- Job: seal the end of a 1.59 mm soft tube (1.556 at least) against the flat floor of a valve port, and grip the tube.
- Datum: the port floor, z = 0. The tube ends flush there. The port admits 5.2 mm diameter at most.
- A steel ring is pressed on from behind until its front face, 2.65 to 3.3 mm diameter, rests on this part at z = 1.5. Its bore tapers from 2.65 to 2.43 mm over its 2.5 mm length.
- A nut bears on the ring at z = 4.0 and must not touch this part.
- 4,000 needed a year.
- Thrust: 120 N, at times 240 N. The tube pulls with 10 N when empty, and 21 N at the 105 bar proof.
- Wetted by 2% nitric acid, water and ethanol; no metal allowed.

PEEK meets the wetted and no-metal needs and is firm enough to carry the ring. I turn it, because a moulded part could leave flash or a gate mark on the sealing face.

The head is 4.6 mm across and 1.5 mm thick, inside the port's limit, with 0.2 mm chamfers that leave a 4.2 mm face. At 120 N that face presses at about 10 MPa.

Behind it a nose tapers from 2.75 to 2.55 mm over 2.3 mm. It matches the ring's taper but is 0.1 mm larger, and it stops 0.2 mm short of the nut. The hole is drilled 1.6 mm to slip over the tube. Pressing the ring home closes the nose to 1.5 mm, while the head stays at 1.6. Even the thinnest tube is then squeezed. I estimate 14 N of grip when empty. Pressure in the tube adds to it, but the margin at proof is thin and needs a test.

Face, bore, shoulder and taper share one chucking.

The part in build123d (millimetres):

```python
"""Ferrule. The sealing face lies on z = 0. Before swaging, the nose's bore is FERRULE_BORE."""

from build123d import *

HEAD_D, HEAD_L, HEAD_CHAMFER = 4.6, 1.5, 0.2  # ferrule; the 1/4-28 port takes 5.2 at most
NOSE_ROOT_D, NOSE_TIP_D, NOSE_L = 2.75, 2.55, 2.3  # self-locking taper, which ends inside the ring
FERRULE_BORE, LEAD_IN = 1.6, 0.1  # as drilled: it slips over the tube
SWAGED_BORE = 1.5  # the nose's bore once the ring is home
nose_bore = SWAGED_BORE

tip = HEAD_L + NOSE_L
with BuildPart() as ferrule:
    with BuildSketch(Plane.XZ):
        Polygon((FERRULE_BORE / 2, 0), (HEAD_D / 2, 0), (HEAD_D / 2, HEAD_L), (NOSE_ROOT_D / 2, HEAD_L), (NOSE_TIP_D / 2, tip),
                (nose_bore / 2 + LEAD_IN, tip), (nose_bore / 2, tip - LEAD_IN), (nose_bore / 2, HEAD_L + LEAD_IN),
                (FERRULE_BORE / 2, HEAD_L - LEAD_IN), align=None)
    revolve(axis=Axis.Z)
    chamfer(ferrule.edges().filter_by(GeomType.CIRCLE).group_by(SortBy.RADIUS)[-1], HEAD_CHAMFER)

result = ferrule.part
```
